- Closes the underside of a rolling robot foot and ties its cover to its frame.
- Datum: the floor point under the ankle; y runs toward the heel.
- Cover: an open sheet shell, 26.8 × 66.8 mm, centred at y = −5.5. It has four tabs, 3 mm wide, at x = ±13.3, y = −14 and 7, and its rim stands 1.75 mm above the floor.
- Frame: flat floor on the same level, held by two 2 mm rivets at y = −9.5 and 4.5.
- Four rollers, 10 mm across and 3.2 mm wide, at x = ±10.3, y = −26 and 21.5, must touch the ground.
- On the centre line at the same y, ratchet wheels 6.8 mm across turn 5 mm up. A 4 mm wide spring tongue under the front one dips to 1.4 mm.
- Carries a 250 g robot over smooth tables.
- 40,000 a year.

The rollers carry the weight, so the sole is a cover and a tie, and 0.25 mm tinplate will do. I draw it downward as a shallow tray, 28 × 68 mm. The drawn rim stiffens the sheet, hides the cover's cut edge and leaves it 0.35 mm per side to drop in.

The tray's underside is 1.5 mm above the table, and its rim reaches 3 mm. The bottom edge is rounded by 0.8 mm.

Each roller passes a window of 4.2 × 9 mm. At the sheet's level the roller is 7.6 mm long, so 0.7 mm stays free at each end and 0.5 mm at each side.

Two windows on the centre line, 5.4 × 12 mm, clear the ratchet wheels and let the front tongue dip through the sheet. Four slots take the cover's tabs, which fold underneath, and two 2.1 mm holes take the rivets.

CAD program (CadQuery, mm):

```python
"""Sole."""

import cadquery as cq

TIN = 0.25
SLOT_L, SLOT_W = 3.4, 0.8
SOLE_W, SOLE_L, SOLE_Y, SOLE_Z, SOLE_RIM, SOLE_CORNER, SOLE_EDGE = 28, 68, -5.5, 1.5, 1.5, 3.6, 0.8
FOOT_TAB_Y = (-14, 7)
AXLE_Y = (-26, 21.5)
ROLLER_W = 3.2
ROLLER_X = 8.7
ROLLER_WINDOW, PAWL_WINDOW, PAWL_DIP = (4.2, 9), (5.4, 9), 3
RIVET_Y = (-9.5, 4.5)
RUN_D = 2.1
SOLE_TOP = SOLE_Z + TIN


def windows(places, size, corner):
    """What a punch with rounded corners takes out at each (x, y)."""
    return (
        cq.Workplane("XY")
        .pushPoints(places)
        .rect(*size)
        .extrude(SOLE_Z + SOLE_TOP)
        .edges("|Z")
        .fillet(corner)
    )


def slots(places, size=(SLOT_W, SLOT_L)):
    """Tab slots at (x, y)."""
    return windows(places, size, 0.15)


FOOT_INSET = 0.6  # the shell stands inside the sole's rim
FOOT_W = SOLE_W - 2 * FOOT_INSET
FOOT_TAB_X = (FOOT_W - TIN) / 2


def sole_form(inset, top=SOLE_Z + SOLE_RIM):
    return (
        cq.Workplane("XY", origin=(0, SOLE_Y, SOLE_Z + inset))
        .rect(SOLE_W - 2 * inset, SOLE_L - 2 * inset)
        .extrude(top - SOLE_Z - inset)
        .edges("|Z")
        .fillet(SOLE_CORNER - inset)
        .faces("<Z")
        .edges()
        .fillet(SOLE_EDGE - inset)
    )


tab_slots = slots([(x * (FOOT_TAB_X - 0.15), y) for x in (-1, 1) for y in FOOT_TAB_Y])
roller_windows = windows(
    [(x * (ROLLER_X + ROLLER_W / 2), y) for x in (-1, 1) for y in AXLE_Y], ROLLER_WINDOW, 0.5
)
# for the ratchet wheels, and the tongue under the front one
pawl_windows = windows(
    [(0, AXLE_Y[0] + PAWL_DIP / 2), (0, AXLE_Y[1] - PAWL_DIP / 2)],
    (PAWL_WINDOW[0], PAWL_WINDOW[1] + PAWL_DIP),
    0.5,
)
rivet_holes = (
    cq.Workplane("XY")
    .pushPoints([(0, y) for y in RIVET_Y])
    .circle(RUN_D / 2)
    .extrude(SOLE_Z + SOLE_TOP)
)

result = (
    sole_form(0)
    .cut(sole_form(TIN))
    .cut(tab_slots)
    .cut(roller_windows)
    .cut(pawl_windows)
    .cut(rivet_holes)
)
```
